This cover closes the outer face of a pool robot's wheel and keeps the toothed belt from walking off. Take the wheel's axis and the plane of its three screw bosses as datum; the bosses are at radius 31 mm, 120° apart, for 2.9 mm screws. The rim ends 1 mm behind that plane at radius 79.3. The belt's inner teeth end 1.5 mm behind it, and beyond them the belt's edge is stepped out to radius 81.1. A decorative trim clips to the front: its three arms, 6 mm wide, stand at radius 45 at the screws' angles, with barbs that grip 9 mm behind the trim's foot. The arms stand parallel, not radially: the first one's barb faces outward along its own radius, and the other two face the opposite way. When the robot is pushed round on the poolside, the belt presses sideways with up to 15 N per wheel. Sun, chlorine and kerbs act on it; 80,000 are made a year.

The edge does the work. Its radius is 80.4 mm: 1.1 mm above the rim, so the belt's step and teeth run against it, yet 0.7 mm inside the stepped belt edge. A skirt 1.8 mm thick reaches back 1 mm to meet the rim's end and covers the outer part of the belt grooves.

The plate is 2 mm thick and dished, with a raised ring outside radius 71 that stands 3.5 mm higher and stiffens the edge. Three 3.3 mm holes take the screws. Beside them are slots for the trim's arms, each with a tab 7 mm deep behind the plate. With the plate's 2 mm this puts the catching edge 9 mm behind the trim's foot, and the arms are long enough to bend.

ASA stands up to sun. The mould has a polished cavity and parts at the lip. The plastic enters in the middle, and the 3 mm stub that this leaves is hidden by the trim.

The model, in build123d:

```python
"""Wheel cover."""

import math
from build123d import *

DRAFT = 1.0
FINE_DRAFT = 0.6
SMALL, MEDIUM, LARGE = 2.9, 3.5, 4.2  # thread-forming screws, A4 stainless
CLEAR = {SMALL: 3.3, MEDIUM: 4.0, LARGE: 4.7, 3: 3.4, 4: 4.5}
HOOK_W = 6
HOOK_T = 1.2
BARB = 0.75
UP = (0, 0, 1)
DOWN = (0, 0, -1)
COVER_R = 80.4
COVER_T = 2
DISH_R = 71
COVER_RISE = 5.5
PIP_D = 3
COVER_SCREW_R, TRIM_HOOK_R, CATCH_H, ARMS = 31, 45, 7, (0, 120, 240)


def lean(depth, degrees=DRAFT):
    """How far a drafted face moves over that depth."""
    return abs(depth) * math.tan(math.radians(degrees))


def polar(r, degrees):
    return r * math.cos(math.radians(degrees)), r * math.sin(math.radians(degrees))


def cone(at, way, d0, d1, length):
    """A round of d0 at the point, and of d1 so far along the way."""
    plane = Plane(origin=at, z_dir=way)
    return Solid.make_cylinder(d0 / 2, length, plane) if abs(d0 - d1) < 1e-6 else Solid.make_cone(d0 / 2, d1 / 2, length, plane)


def boss(tip, way, d, length, degrees=DRAFT):
    """A round of d at its tip that thickens toward its root, so far along the way."""
    return cone(tip, way, d, d + 2 * lean(length, degrees), length)


def block(x0, x1, y0, y1, z0, z1):
    return Solid.make_box(abs(x1 - x0), abs(y1 - y0), abs(z1 - z0), Plane((min(x0, x1), min(y0, y1), min(z0, z1))))


def outline(corners, grow=0.0, h=0.0):
    """The lines and arcs through corners (u, v) or (u, v, radius) at height h, set out by grow; each as its two or three points."""
    points = [Vector(*c[:2], h) for c in corners]
    hand = math.copysign(1, sum(a.cross(b).Z for a, b in zip(points, points[1:] + points[:1])))
    ends = []
    for k, c in enumerate(corners):
        a, b = (points[k] - points[k - 1]).normalized(), (points[(k + 1) % len(points)] - points[k]).normalized()
        out = (Vector(a.Y, -a.X) + Vector(b.Y, -b.X)) * (hand / (1 + a.dot(b)))
        at, side = points[k] + out * grow, math.copysign(1, a.cross(b).Z * hand)
        r = max(c[2] + side * grow, 0.2) if len(c) > 2 and c[2] else 0
        run = r * math.sqrt((1 - a.dot(b)) / (1 + a.dot(b)))
        ends.append((at - a * run, at - (out - out.normalized()) * (side * r), at + b * run) if r else (at,))
    return [run for e, following in zip(ends, ends[1:] + ends[:1]) for run in (e, (e[-1], following[0])) if len(run) > 1]


def edge_of(run):
    return Edge.make_three_point_arc(*run) if len(run) > 2 else Edge.make_line(*run)


def face_of(runs):
    return Face(Wire([edge_of(run) for run in runs]))


def oblong(u0, u1, v0, v1, r=0.0):
    return [(u0, v0, r), (u1, v0, r), (u1, v1, r), (u0, v1, r)]


def stack(plane, *levels):
    """Straight-sided solid through levels (corners, height above the plane, grow)."""
    rings = [outline(corners, grow, h) for corners, h, grow in levels]
    faces = [face_of(rings[0]), face_of(rings[-1])]
    for lower, upper in zip(rings, rings[1:]):
        for a, b in zip(lower, upper):
            flat = len(a) == 2 and abs((a[1] - a[0]).cross(b[0] - a[0]).normalized().dot(b[1] - a[0])) < 1e-8
            faces.append(Face(Wire.make_polygon([*a, *b[::-1]])) if flat else Face.make_surface_from_curves(edge_of(a), edge_of(b)))
    return plane * Solid(Shell(faces))


def slab(corners, h0, h1, plane=Plane.XY, grow=0.0, degrees=0.0):
    """The outline at h0, carried to h1; with degrees it widens on the way."""
    if not degrees:
        return plane * Solid.extrude(face_of(outline(corners, grow, h0)), (0, 0, h1 - h0))
    return stack(plane, (corners, h0, grow), (corners, h1, grow + lean(h1 - h0, degrees)))


def turned(profile, at=(0, 0, 0), way=(0, 0, 1)):
    """Solid of revolution from corners (radius, height) about the way."""
    return Plane(origin=at, z_dir=way) * Solid.revolve(Plane.XZ * face_of(outline(profile)), 360, Axis.Z)


def hook_slot(at, turn, depth):
    return Pos(at) * Rot(0, 0, turn) * block(-HOOK_T - BARB - 0.4, 0.05, -HOOK_W / 2 - 0.2, HOOK_W / 2 + 0.2, -depth, depth)


with BuildPart() as cover:
    add(turned([(0, 0), (DISH_R + 0.5, 0), (COVER_R - 3.2, COVER_RISE - COVER_T), (COVER_R - 2, COVER_RISE - COVER_T), (COVER_R - 1.8, -1), (COVER_R, -1),
                (COVER_R - 0.15, COVER_RISE, 1.5), (COVER_R - 3.8, COVER_RISE, 2), (DISH_R, COVER_T, 4), (0, COVER_T)]))
    add(boss((0, 0, COVER_RISE), DOWN, PIP_D, COVER_RISE - 1))
    with PolarLocations(COVER_SCREW_R, 3):
        add(cone((0, 0, -1), UP, CLEAR[SMALL], CLEAR[SMALL], 4), mode=Mode.SUBTRACT)
    # slots for the trim's hooks, each with a catch behind it
    catch = slab(oblong(0.11, 1.6, -HOOK_W / 2 - 1, HOOK_W / 2 + 1), -CATCH_H, 0.5, degrees=FINE_DRAFT)
    add([Pos(*polar(TRIM_HOOK_R, a)) * Rot(0, 0, 180 * bool(a)) * catch for a in ARMS])
    add([hook_slot((*polar(TRIM_HOOK_R, a), 0), 180 * bool(a), CATCH_H + 1) for a in ARMS], mode=Mode.SUBTRACT)

result = cover.part
```
